- Sliding block of a depth feeler on a soil-planting tool. When the ground lifts it, it presses a switch.
- Datum: the flat underside of the bracket above, midway between two vertical 6 mm shoulder bolts, 38 mm apart along y.
- The block slides on the bolts. It hangs 3 mm below the bracket and rises against it.
- Two springs, 7.6 mm across, sit round the bolts and push it down with 3 N in all. The switch lever touches its top between them.
- A 3 mm depth plate with slots for two M4 screws, at y = ±7 and 20 mm below the datum, bears on the side at x = −10. Its sole reaches ±13 mm in x and ±22 mm in y.
- Steady load on the sole: 175 N upward, anywhere on it.
- Room: the tool's body begins 9 mm beyond one bolt.
- Mud; five a year.

What could spoil this feeler is jamming when a stone lifts one edge of the sole. A guide of length L jams only if friction exceeds L / 2e. With the block 26 mm tall and the load up to 26 mm off centre, at a corner of the sole, that is 26 / 52 = 0.5. Dry aluminium on steel can reach about 0.6 at rest, so plain bores in the block could jam. They are therefore lined over their full length with pressed-in acetal bushes, reamed to 6.2 mm; acetal on steel has a friction of only 0.2 to 0.3. The feeler is still to be tested with mud on its bolts.

So the block is a plain bar, 20 x 50 x 26 mm, milled from flat aluminium. It reaches 6 mm beyond each bolt, inside the 9 mm of room.

The two bores are 8 mm, which leaves 2 mm of wall at each end of the block. The bushes in them, at 6.2 mm, are loose enough to move with some dirt in them. They end flush with the block, and the springs stand on them. The flat top gives the switch lever its seat, and meets the bracket squarely as the upper stop.

Two blind M4 threads, 10 mm deep, take the depth plate's screws. They enter between the bores and leave 6 mm of metal to each. The vertical corners are rounded to 3 mm.

The model, in FreeCAD, is the bare block, without its bushes:

```python
"""Depth block, drawn up from z = 0 at its underside. While it hangs, the brief's datum lies at (0, 63, 29)."""

import FreeCAD as App
import Part
from FreeCAD import Vector

PITCH = {2: 0.4, 2.5: 0.45, 3: 0.5, 4: 0.7, 5: 0.8, 6: 1, 8: 1.25}
BRACKET_LOW = 18
FEELER_BOLTS, FEELER_TRAVEL, FEELER_W, FEELER_T, FEELER_BUSH = (44, 82), 3, 20, 26, 8
FEELER_SCREWS = (56, 70)
FEELER_Z = BRACKET_LOW - FEELER_TRAVEL - FEELER_T
FEELER_SCREW_Z = FEELER_Z + 9
X = Vector(1, 0, 0)
Z = Vector(0, 0, 1)


def holes(shape, places, way, d, depth):
    """Holes from each place, along way."""
    return shape.cut([Part.makeCylinder(d / 2, depth, at, way) for at in places])


def blind_threads(shape, places, way, m, depth):
    shape = holes(shape, places, way, m, depth)
    return holes(shape, places, way, m - PITCH[m], depth + 3 * PITCH[m])


slider = Part.makeBox(
    FEELER_W,
    FEELER_BOLTS[1] - FEELER_BOLTS[0] + 12,
    FEELER_T,
    Vector(-FEELER_W / 2, FEELER_BOLTS[0] - 6, 0),
)
slider = slider.makeFillet(3, [e for e in slider.Edges if e.BoundBox.ZLength > FEELER_T / 2])
slider = holes(slider, [Vector(0, y, FEELER_T) for y in FEELER_BOLTS], -Z, FEELER_BUSH, FEELER_T)  # for acetal bushes, pressed in and then reamed to 6.2
slider = blind_threads(slider, [Vector(-FEELER_W / 2, y, FEELER_SCREW_Z - FEELER_Z) for y in FEELER_SCREWS], X, 4, 10)

result = slider
Part.show(result)
```
